Each of a robot's two drive wheels needs a shaft between gearbox and hub, 1,200 a year in all. Distances run outboard from the gearbox's middle. The gearbox has a hollow output of 14 mm bore with a 5 mm keyway, 62 mm long and centred on that datum. Two sealed ball bearings 20 x 42 x 12 sit at 36 to 48 and 52 to 64 mm; their inner rings are 27 mm across, of which the seals leave 25 mm free for a shoulder. The hub, with a 20 mm bore and a 6 mm keyway, fills 64 to 95 mm and must be held endwise against the outer bearing. The wheel's middle is at 85.5 mm. It bears 270 N, and up to 1,500 N at a sill. Torque reaches 18 N m, and speed 229 rpm, indoors.

The overhung wheel bends the shaft and the gearbox twists it. At the outer bearing's middle the moment is 1,500 x 27.5 = 41 N m, or 53 MPa in 20 mm. In the 14 mm end the keyway leaves a circle of 11 mm, where 18 N m gives 69 MPa. C45 bears both without hardening.

A 24 mm collar, 4 mm wide, parts the bearings. It touches only their inner rings: a 26 mm collar would be 1 mm larger than the 25 mm that the seals leave free, and could rub on them. The shaft is turned from both ends, the keyways are milled, and both seats are ground to 20.01 mm in one setting, so that they run true to each other. The gearbox and hub ends are 0.02 mm under size, to slide on.

The shaft ends 1 mm inside the hub. A washer under an M8 screw in its end therefore presses on the hub, and clamps hub, bearing and collar together. The steel is blackened.

CAD program (FreeCAD, mm):

```python
"""Wheel shaft. Z points outboard along the axle from the robot's middle; the gearbox's middle is at z = 137."""

import FreeCAD as App
import Part
from FreeCAD import Vector

OUTPUT_D = 14
BEARING_BORE = 20
BEARING_W = 12
BEARING_XS = (173, 189)
HUB_X = BEARING_XS[1] + BEARING_W
SHAFT_XS, COLLAR_D, PRESS, SLIP = (112, 231), 24, 0.01, 0.02  # the collar stays within the 25 that the bearings' seals leave free
KEYS = {"gearbox": (138, OUTPUT_D, 5, 30, 3), "hub": (217, BEARING_BORE, 6, 18, 3.5)}  # DIN 6885: station, shaft, size, length, depth
END_THREAD, END_THREAD_DEPTH, END_DRILL, END_DRILL_DEPTH, DRILL_POINT = 8, 19, 6.8, 24, 2
UP = Vector(0, 0, 1)
LEFT = Vector(1, 0, 0)


def turned(points):
    """A half section of (diameter, z) corners, to revolve about Z."""
    corners = [Vector(d / 2, 0, z) for d, z in points]
    return Part.Face(Part.makePolygon(corners + corners[:1]))


def blind_thread(mouth):
    """The half section of a tapped hole, from the drill's point up."""
    return [(0, mouth - END_DRILL_DEPTH - DRILL_POINT), (END_DRILL, mouth - END_DRILL_DEPTH), (END_DRILL, mouth - END_THREAD_DEPTH),
            (END_THREAD, mouth - END_THREAD_DEPTH), (END_THREAD, mouth)]


def slot(x, station, length, size):
    """A face with round ends, long in Z, square to X."""
    r = size / 2
    low, high = station - length / 2, station + length / 2
    a, b = Vector(x, -r, low + r), Vector(x, r, low + r)
    c, d = Vector(x, r, high - r), Vector(x, -r, high - r)
    return Part.Face(Part.Wire([
        Part.Arc(a, Vector(x, 0, low), b).toShape(),
        Part.LineSegment(b, c).toShape(),
        Part.Arc(c, Vector(x, 0, high), d).toShape(),
        Part.LineSegment(d, a).toShape(),
    ]))


SHAFT_INNER = [(OUTPUT_D - SLIP - 2, SHAFT_XS[0]), (OUTPUT_D - SLIP, SHAFT_XS[0] + 1), (OUTPUT_D - SLIP, BEARING_XS[0] - 2),
               (BEARING_BORE + PRESS - 2, BEARING_XS[0] - 2), (BEARING_BORE + PRESS, BEARING_XS[0] - 1),
               (BEARING_BORE + PRESS, BEARING_XS[0] + BEARING_W), (COLLAR_D, BEARING_XS[0] + BEARING_W)]
SHAFT_OUTER = [(BEARING_BORE - SLIP - 2, SHAFT_XS[1]), (BEARING_BORE - SLIP, SHAFT_XS[1] - 1), (BEARING_BORE - SLIP, HUB_X),
               (BEARING_BORE + PRESS, HUB_X), (BEARING_BORE + PRESS, BEARING_XS[1]), (COLLAR_D, BEARING_XS[1])]

profile = turned([(0, SHAFT_XS[0]), *SHAFT_INNER, *SHAFT_OUTER[::-1], *blind_thread(SHAFT_XS[1])[::-1]])
shaft = profile.revolve(Vector(0, 0, 0), UP, 360)
for station, d, size, length, depth in KEYS.values():
    shaft = shaft.cut(slot(d / 2 - depth, station, length, size).extrude(LEFT * size))

result = shaft
Part.show(result)
```
